Students will poke at the moving carriage, so it needs a hood; we'll use 1,200 a year. Heights are from the axis's underside, other positions from the carriage's middle. Six tool pads, each 8 across by 14.5 along, stand 58 up at ±21 across, and 0 and ±26.25 along. Between them are seats 55.7 up with M2.5 threads at ±21 across, ±13.1 along. A tool plate will lie on the pads. A thin steel strip 33 wide rises under the hood to 54.7 and is back down at 47.1 by 57 from the middle. A 6 mm square felt must press on it just before that. Fixed covers lie 47 up and mustn't be rubbed. Clamps stand 65 from the middle at the ends of travel, and buffers may give another 5. Grease ports at mid-length on both sides, 50.3 up, with a thread 6 either side of each, must stay reachable.

At 1,200 a year a simple mould pays, so this is a black ABS moulding with 1° of draft and no side cores. The top is 2 mm thick and rests on the seats at 55.7. That puts it at 57.7, 0.3 mm below the pads, so the tool bears on metal only. Six windows, 8.5 × 15 mm, let the pads through with 0.25 mm all round. Four countersunk M2.5 screws hold it.

It is 120 mm long. That covers the strip's whole rise and leaves room for a felt under each sloping nose, and it only just reaches the clamps when a buffer is fully squeezed. The noses narrow from 54 to 44 mm.

The rim stops at 47.6, so it runs 0.6 mm above the fixed covers. A notch in each side, 28 mm wide at the rim and 22 at the top, opens the grease port and both threads. Because it is open at the rim, it draws straight out of the mould.

The model, in FreeCAD:

```python
"""Carriage cover."""

import math

import FreeCAD as App
import Part
from FreeCAD import Vector

CLEARANCE = {2.5: 2.9, 3: 3.4, 4: 4.5, 5: 5.5, 6: 6.6, 8: 9.0}
SUNK_HEAD = {2.5: (5.6, 1.5), 8: (17.92, 5)}  # ISO 10642: across, key
SLIDER_L = 67
LAND_X = (17, 25)
PAD_L = 14.5
TOOL_X = 21
PAD_Y = (SLIDER_L - PAD_L) / 2
HOOD_SCREW_Y = PAD_Y / 2
HOOD_W, HOOD_FLAT, HOOD_L, HOOD_NOSE_W = 54, 83, 120, 44  # the black carriage cover
HOOD_RIM, HOOD_TOP, HOOD_NOSE_Z, HOOD_WALL, HOOD_R, HOOD_EDGE = 47.6, 57.7, 53.5, 2, 4, 1.5
HOOD_SKIRT, HOOD_COVE = 1.6, 0.25  # side wall and inner corner
HOOD_NOTCH, HOOD_PLAY = 24, 0.25
DRAFT = 1


def grid(xs, ys, zs):
    return [(x, y, z) for x in xs for y in ys for z in zs]


def pair(size, middle=0):
    return middle - size, middle + size


def countersunk(at, m, depth):
    """Cutters for countersunk through holes that go down from their mouths."""
    d, head = CLEARANCE[m], SUNK_HEAD[m][0]
    sink = (head - d) / 2
    cutters = []
    for x, y, z in at:
        cutters.append(Part.makeCylinder(d / 2, depth, Vector(x, y, z - depth)))
        cutters.append(Part.makeCone(d / 2, head / 2, sink, Vector(x, y, z - sink)))
    return cutters


RIDGE_Z = HOOD_TOP - HOOD_WALL
HOOD_HOLES = countersunk(grid(pair(TOOL_X), pair(HOOD_SCREW_Y), [HOOD_TOP]), 2.5, HOOD_WALL)


def mirrored(half):
    """A whole outline from its right half, which runs upward."""
    return [*half, *[(-p[0], *p[1:]) for p in reversed(half)]]


def outline(corners, inset=0):
    """A wire through corners (x, y), or (x, y, radius) where they are rounded.

    An inset needs all corners rounded.
    """
    points = [Vector(c[0], c[1], 0) for c in corners]
    runs = []
    for i, corner in enumerate(corners):
        p = points[i]
        if len(corner) == 2:
            runs.append([p])
            continue
        r = corner[2]
        u = (points[i - 1] - p).normalize()
        v = (points[(i + 1) % len(points)] - p).normalize()
        half = u.getAngle(v) / 2
        inward = (u + v).normalize()
        center = p + inward * (r / math.sin(half))
        reach = r / math.tan(half)
        arc = [p + u * reach, center - inward * r, p + v * reach]
        runs.append([center + (q - center) * ((r - inset) / r) for q in arc])
    edges = []
    for i, run in enumerate(runs):
        edges.append(Part.LineSegment(runs[i - 1][-1], run[0]).toShape())
        if len(run) == 3:
            edges.append(Part.Arc(*run).toShape())
    return Part.Wire(edges)


def crosswise(corners):
    """A bar along x, wider than the cover, with its corners given as (y, z)."""
    face = Part.Face(outline(corners))
    face.Placement = App.Placement(Vector(-HOOD_W, 0, 0), App.Rotation(Vector(1, 1, 1), 120))
    return face.extrude(Vector(2 * HOOD_W, 0, 0))


def hood_form(wall=0, skirt=0, edge=HOOD_EDGE):
    """The carriage cover's outside, or with a wall the room in it."""
    side, top, end = HOOD_W / 2 - skirt, HOOD_TOP - wall, HOOD_L / 2 - wall
    half = [
        (HOOD_NOSE_W / 2 - skirt, -end, HOOD_R - wall),
        (side, -HOOD_FLAT / 2, 2 * HOOD_R),
        (side, HOOD_FLAT / 2, 2 * HOOD_R),
        (HOOD_NOSE_W / 2 - skirt, end, HOOD_R - wall),
    ]
    height = HOOD_TOP - HOOD_RIM + 1
    lower = outline(mirrored(half))
    upper = outline(mirrored(half), height * math.tan(math.radians(DRAFT)))
    lower.translate(Vector(0, 0, HOOD_RIM))
    upper.translate(Vector(0, 0, HOOD_RIM + height))
    form = Part.makeLoft([lower, upper], True, True)
    form = form.common(crosswise(mirrored([
        (HOOD_L / 2 + 1, HOOD_RIM),
        (HOOD_L / 2 + 1, HOOD_NOSE_Z - wall),
        (HOOD_FLAT / 2, top, HOOD_R),
    ]))).Solids[0]
    crown = [e for e in form.Edges if e.BoundBox.ZMin > HOOD_RIM + 1]
    return form.makeFillet(edge, [e for e in crown if abs(e.CenterOfMass.x) > 1 or abs(e.CenterOfMass.y) > end - 2])


hood = hood_form().cut(hood_form(HOOD_WALL, HOOD_SKIRT, HOOD_COVE))

# windows for the pads
window_w, window_l = LAND_X[1] - LAND_X[0] + 2 * HOOD_PLAY, PAD_L + 2 * HOOD_PLAY
for x, y, z in grid(pair(TOOL_X), (-PAD_Y, 0, PAD_Y), [RIDGE_Z - 1]):
    hood = hood.cut(Part.makeBox(window_w, window_l, 2 * HOOD_WALL, Vector(x - window_w / 2, y - window_l / 2, z)))

# notches at the grease ports
hood = hood.cut(crosswise(mirrored([(HOOD_NOTCH / 2 + 2, HOOD_RIM), (HOOD_NOTCH / 2 - 1, RIDGE_Z - 1, 1)])))

for cutter in HOOD_HOLES:
    hood = hood.cut(cutter)

result = hood
Part.show(result)
```
